Crews set a machine's height in a round pipe by moving its wheels in or out in steps of 5 mm. On the undriven axle they do so by shifting loose rings from one side of a wheel hub to the other.

1. The rings sit on a stub axle, 25 mm across.
2. They stack between a 50 mm axle shoulder, the inner rings of 6205 sealed ball bearings and a 44 mm end washer. The bearing's inner ring is about 33 mm outside; its seal and outer ring turn and must not be touched.
3. An M12 end bolt clamps the stack with up to 25 kN.
4. They are handled with wet, dirty gloves and must slide on by hand, either way round.
5. Each of two wheels has five, so 60 are needed a year.

One ring is one step, so it is 5 mm long and every ring is alike.

The outside is 32 mm, just under the bearing's inner ring, so it presses on that ring alone and stays off the turning seal. The bore is 25.3 mm, loose enough to slide over a dirty axle; the ring only has to fill length, not to centre anything.

Chamfers of 0.5 mm on all four edges make it symmetrical and easy to start on the axle. They leave a face from 26.3 to 31 mm, or 211 mm². The full 25 kN gives 118 MPa there, half of what S235 bears, so no harder steel is called for.

The rings are turned and parted from tube, which gives square faces and repeatable lengths at 60 a year, and zinc plated against the wet.

The part in FreeCAD (millimetres):

```python
"""Idler track spacer."""

import FreeCAD as App
import Part
from FreeCAD import Vector

SHORT_SPACER = 5
STUB_AXLE_D = 25


def sleeve(d, bore, length, edge=0.5):
    outer = Part.makeCylinder(d / 2, length)
    inner = Part.makeCylinder(bore / 2, length + 2, Vector(0, 0, -1))
    ring = outer.cut(inner)
    rims = [e for e in ring.Edges if isinstance(e.Curve, Part.Circle)]
    return ring.makeChamfer(edge, rims)


piece = sleeve(32, STUB_AXLE_D + 0.3, SHORT_SPACER)

result = piece
Part.show(result)
```
